- Function: holds the wing section of a drone at x 880 and passes the skins' air load to the main spar, about 20 N at 4 g.
- Datum: y aft from the aircraft's datum, z up from the chord plane; mm.
- Section here: y 250 to 517, 32 thick. The skins' linings have their inner faces 2.65 under the outer surface, and end 8 behind the leading edge and 24 ahead of the trailing edge.
- Main spar: web 4 thick at y 353.3, swept 9°, with caps 8 wide that reach 2.65 under the surface.
- Two stringers, 3 thick: y 403.8, swept 5.5°; y 452.2, swept 2.5°. All webs are lowered in from above.
- A servo lead, 3 thick, passes at y 428, z 1.
- On the right wing a probe holder is bonded to the inboard face, y 266 to 282.
- Damp, 45 °C. 200 a year for both wings.

Twenty newtons is little, so stiffness in handling and good glue edges decide. I choose 3 mm birch plywood, laser-cut from the flat and varnished.

The outline follows the linings with 0.15 mm for glue. It runs from about y 260 to y 490, where only 2.5 mm of height is left.

Spar and stringers cross in slots that are open from mid-height upward, so they drop in once the rib stands. The slots are wider than the webs, 4.7 mm for the 4 mm spar, because the webs pass at an angle. Shallow notches, 8.8 mm wide, clear the spar's caps.

Two windows, y 282 to 340 and y 365 to 394, take out weight and leave a 6 mm border along the skins. The first begins only at y 282, so the probe holder has solid wood behind it. Between the windows about 10 mm remains on each side of the spar's slot. An 8 mm hole passes the servo lead.

The part in CadQuery (millimetres):

```python
"""Mid rib."""

import math
import cadquery as cq

SIDES = (1, -1)  # upper, lower face
BOND = 0.15
PLAN = [(0, 22, 682, 76, 18), (160, 31, 664, 73, 17), (322, 60, 606, 62, 14), (480, 103, 539, 45, 8), (600, 145, 501, 40, 4), (700, 181, 488, 37, 1.5), (800, 219, 499, 34, 0),
        (1000, 297, 551, 29, 0), (1200, 375, 603, 23, 0), (1300, 415, 629, 20, 0), (1400, 465, 655, 17, 0), (1500, 528, 681, 14, 0), (1600, 604, 706, 9, 0)]
CAMBER = 0.17  # of the thickness, well forward as a tailless wing needs it
SKIN, LINING = 0.5, 2
INSIDE = SKIN + BOND  # what is bonded to a skin lies this far under the outer face
LINED = INSIDE + LINING + BOND  # and what is bonded to its lining, this far
LINING_EDGE = (8, 24)
KNOTS = [0, 0.04, 0.09, 0.15, 0.22, 0.3, 0.4, 0.5, 0.6, 0.7, 0.8, 0.9, 1]  # roots of the chord fractions that a section runs through
PLY, THICK_PLY = 3, 6
PLAY = 0.2  # tabs in slots
RIB_WEB = 6
SPAR_AT, SPAR_SWEEP, SPAR_T = (600, 309), 9, 4
CAP_W, CAP_T = 8, 2
STRINGERS = {"Middle stringer": (368, 5.5), "Rear stringer": (436, 2.5)}  # y at the outer boom rib, sweep
STRINGER_GAP = 0.5
BOOM_X = 480
SOCKET_W = 44
BOOM_RIB_OFF = SOCKET_W / 2 + BOND + THICK_PLY / 2
STRINGER_X = BOOM_X + BOOM_RIB_OFF + THICK_PLY / 2 + STRINGER_GAP
RIB_X = 880


def sin(degrees):
    return math.sin(math.radians(degrees))


def cos(degrees):
    return math.cos(math.radians(degrees))


def tan(degrees):
    return math.tan(math.radians(degrees))


def station(x):
    """Leading edge, trailing edge, thickness and hump at x, on a fair curve through PLAN."""
    rows, x = [(-PLAN[1][0], *PLAN[1][1:]), *PLAN], abs(x)
    k = max(i for i in range(1, len(rows) - 1) if rows[i][0] <= x)

    def slope(i, n):
        a, b, c = rows[i - 1], rows[i], rows[min(i + 1, len(rows) - 1)]
        before = (b[n] - a[n]) / (b[0] - a[0])
        return before if c is b else (before * (c[0] - b[0]) + (c[n] - b[n]) / (c[0] - b[0]) * (b[0] - a[0])) / (c[0] - a[0])

    h = rows[k + 1][0] - rows[k][0]
    t = (x - rows[k][0]) / h
    return tuple((1 + 2 * t) * (1 - t) ** 2 * rows[k][n] + t * (1 - t) ** 2 * h * slope(k, n) + t * t * (3 - 2 * t) * rows[k + 1][n] + t * t * (t - 1) * h * slope(k + 1, n) for n in (1, 2, 3, 4))


def contour(x, u, side, inset=0):
    """y and z of the upper (side 1) or lower face at the chord fraction u squared, inset under it. NACA four-digit thickness."""
    lead, trail, thick, hump = station(x)

    def outer(u):
        s = u * u
        half = 5 * thick * (0.2969 * u - 0.126 * s - 0.3516 * s**2 + 0.2843 * s**3 - 0.1036 * s**4) + SKIN * s + (side > 0) * hump * 4.2 * u * (1 - s) ** 3
        return lead + (trail - SKIN - lead) * s, side * half + CAMBER * thick * 256 / 27 * s * (1 - s) ** 3

    (y, z), (ya, za), (yb, zb) = outer(u), outer(u - 1e-4), outer(u + 1e-4)
    step = math.hypot(yb - ya, zb - za)
    return y + side * inset * (zb - za) / step, z - side * inset * (yb - ya) / step


def knot_at(x, y, side, inset=0):
    low, high = 0, 1
    for _ in range(30):
        middle = (low + high) / 2
        low, high = (middle, high) if contour(x, middle, side, inset)[0] < y else (low, middle)
    return low


def height(x, y, side, inset=0):
    return contour(x, knot_at(x, y, side, inset), side, inset)[1]


def chord_points(x, side, inset, y0, y1):
    """Points on one face of the section at x from y0 to y1, where y0 lies close behind the leading edge."""
    first, last = (knot_at(x, y, side, inset) for y in (y0, y1))
    return [contour(x, first + (last - first) * u, side, inset) for u in KNOTS]


def spar_y(x):
    return SPAR_AT[1] + (x - SPAR_AT[0]) * tan(SPAR_SWEEP)


def stringer_y(name, x):
    y, sweep = STRINGERS[name]
    return y + (x - STRINGER_X) * tan(sweep)


def mid_height(x, y):
    return (height(x, y, 1) + height(x, y, -1)) / 2


def rib_end(x, inset):
    """Where the room inside the trailing edge is still 2.5 high."""
    return next(y for y in range(int(station(x)[1]), 0, -1) if height(x, y, 1, inset) - height(x, y, -1, inset) > 2.5)


def rib_blank(x, thickness):
    """A rib without its openings, with y across and z up; its outboard face is the smaller one. It stands between the linings."""
    x += thickness / 2
    y0, y1 = station(x)[0] + LINING_EDGE[0] + 1, rib_end(x, LINED)
    upper, lower = (chord_points(x, side, LINED, y0, y1) for side in SIDES)
    return (
        cq.Workplane("XY")
        .spline(upper, parameters=KNOTS)
        .lineTo(*lower[-1])
        .spline(lower[::-1], parameters=[1 - u for u in reversed(KNOTS)])
        .close()
        .extrude(thickness / 2, both=True)
    )


def lightening(x, y0, y1, inset):
    corners = [(y, height(x, y, side, inset)) for y, side in ((y0, -1), (y1, -1), (y1, 1), (y0, 1))]
    shortest = min(math.dist(a, b) for a, b in zip(corners, corners[1:] + corners[:1]))
    return (
        cq.Workplane("XY", origin=(0, 0, -PLY))
        .polyline(corners)
        .close()
        .extrude(2 * PLY)
        .edges("|Z")
        .fillet(min(8, int(shortest * 0.8) / 2))
    )


def crossing(width, sweep, thickness):
    """How wide a slot must be for a strip that crosses it askew."""
    return width / cos(sweep) + thickness * tan(sweep) + PLAY


def web_height(x, y, side, width, sweep, inset=INSIDE):
    """The room under a skin or its lining for the edge of a swept strip of that width."""
    return side * min(side * height(x + k * sin(sweep), y - k * cos(sweep), side, inset) for k in (-width / 2, width / 2))


# The spar and stringers are halved and bonded into the rib from above, with notches for the caps
spar = spar_y(RIB_X)
slots = [(spar, web_height(RIB_X, spar, side, CAP_W, SPAR_SWEEP) + side * (5 - CAP_T - 0.6), crossing(CAP_W, SPAR_SWEEP, PLY), 10) for side in SIDES]  # y, z, width, height
webs = [(spar, SPAR_T, SPAR_SWEEP)]
webs += [(stringer_y(name, RIB_X), PLY, sweep) for name, (_, sweep) in STRINGERS.items()]
slots += [(y, mid_height(RIB_X, y) + 25, crossing(width, sweep, PLY), 50) for y, width, sweep in webs]

SERVO_LEAD_HOLE = (428, 1, 8)  # y, z, diameter

result = rib_blank(RIB_X, PLY)
for y0, y1 in [(282, 340), (365, 394)]:
    result = result.cut(lightening(RIB_X, y0, y1, RIB_WEB + LINED))

y, z, diameter = SERVO_LEAD_HOLE
result = result.cut(cq.Workplane("XY", origin=(y, z, -PLY)).circle(diameter / 2).extrude(2 * PLY))

for y, z, width, high in slots:
    result = result.cut(cq.Workplane("XY", origin=(y, z, 0)).box(width, high, 2 * PLY))
```
